- Stiffen an upright 4 mm aluminium panel (5052) that carries a vehicle's computer and controllers. Two per vehicle, one on each side: 200 a year.
- Datum: x from the panel's centreline, z up from its feet, on its front face.
- The panel stands on two legs, x 190 to 340. At z 395 it starts to narrow, and from z 648 it is a neck of half width 98, held at the top at z 740.
- An electronics cover hangs 42 ahead of the face. On each side, at x 146, a 5 mm lead is tied up its inside and stands out 6 from it.
- A circuit board covers x −10 to 150, z 220 to 320. Screw heads must be kept clear at x 180, z 450, at x 160, z 360 and 490, and at x 115, z 555.
- Load: 5.2 kg of units and the panel's own 3.4 kg, jolted at 5 g, 422 N over both ribs. One of the units, a computer of 3.6 kg, hangs right behind one rib, on screws at z 235 and 365 to both sides of it. Dry, up to 55 °C.

A flat panel this tall bends between its feet and its neck, so the rib should run from one to the other. A straight line from x 265, z 25 to x 85, z 745 is 742 mm long and misses the board and the screw heads. It also bridges the inner corner where the panel narrows, for about 60 mm, and the weld stops there.

It is a flat strip of 4 mm 5052, laser cut and welded on edge. The same alloy and thickness as the panel make the weld simple. A bent flange can't follow this slanting line.

The depth is 32 mm, which leaves 10 mm to the cover and 4 mm to the lead. The rib in front of the computer has the most to bear: 177 N on the two rows of screws gives 26.4 N m. Half of the other units and of the panel, with the rib itself, is 2.74 kg, or 134 N spread over 742 mm, and adds 12.4 N m. Together that is 57 MPa in the rib alone. Beside the weld 5052 softens and yields at about 65 MPa, but there the panel shares the load, so the depth is enough.

Towards each end it tapers to 8 mm over 64 mm, as the bending fades there and a blunt end would load the panel abruptly. The outline is symmetrical, so one piece serves both sides.

The model, in build123d:

```python
"""Frame rib, drawn lying along x from its lower end, with z its depth from the panel's face.

FRAME_RIB gives its two ends on the panel as x and height above the ground; the panel's feet stand at 580.
"""

import math
from build123d import *

FRAME_T = 4
FRAME_RIB, FRAME_RIB_DEPTH = ((265, 605), (85, 1325)), 32


class Outline(BaseSketchObject):
    """A polygon; a corner (x, y, r) is rounded."""

    def __init__(self, *corners, mode=Mode.ADD):
        points, bends = [Vector(*c[:2]) for c in corners], []
        for corner, before, here, after in zip(corners, points[-1:] + points, points, points[1:] + points):
            u, v, r = (before - here).normalized(), (after - here).normalized(), sum(corner[2:])
            half = math.radians(u.get_angle(v)) / 2
            bends.append((here + u * (r / math.tan(half)), here + (u + v).normalized() * (r / math.sin(half) - r), here + v * (r / math.tan(half))) if r else (here,))
        edges = [Edge.make_three_point_arc(*b) for b in bends if len(b) == 3]
        edges += [Edge.make_line(a[-1], b[0]) for a, b in zip(bends, bends[1:] + bends) if (a[-1] - b[0]).length > 1e-6]
        super().__init__(Face(Wire.combine(edges)[0]), mode=mode)


here = Location()

with BuildPart() as rib:
    with BuildSketch(Plane.XZ):
        length = math.dist(*FRAME_RIB)
        Outline((0, 0), (length, 0), (length, FRAME_RIB_DEPTH / 4), (length - 2 * FRAME_RIB_DEPTH, FRAME_RIB_DEPTH), (2 * FRAME_RIB_DEPTH, FRAME_RIB_DEPTH), (0, FRAME_RIB_DEPTH / 4))
    extrude(amount=FRAME_T / 2, both=True)

result = rib.part
```
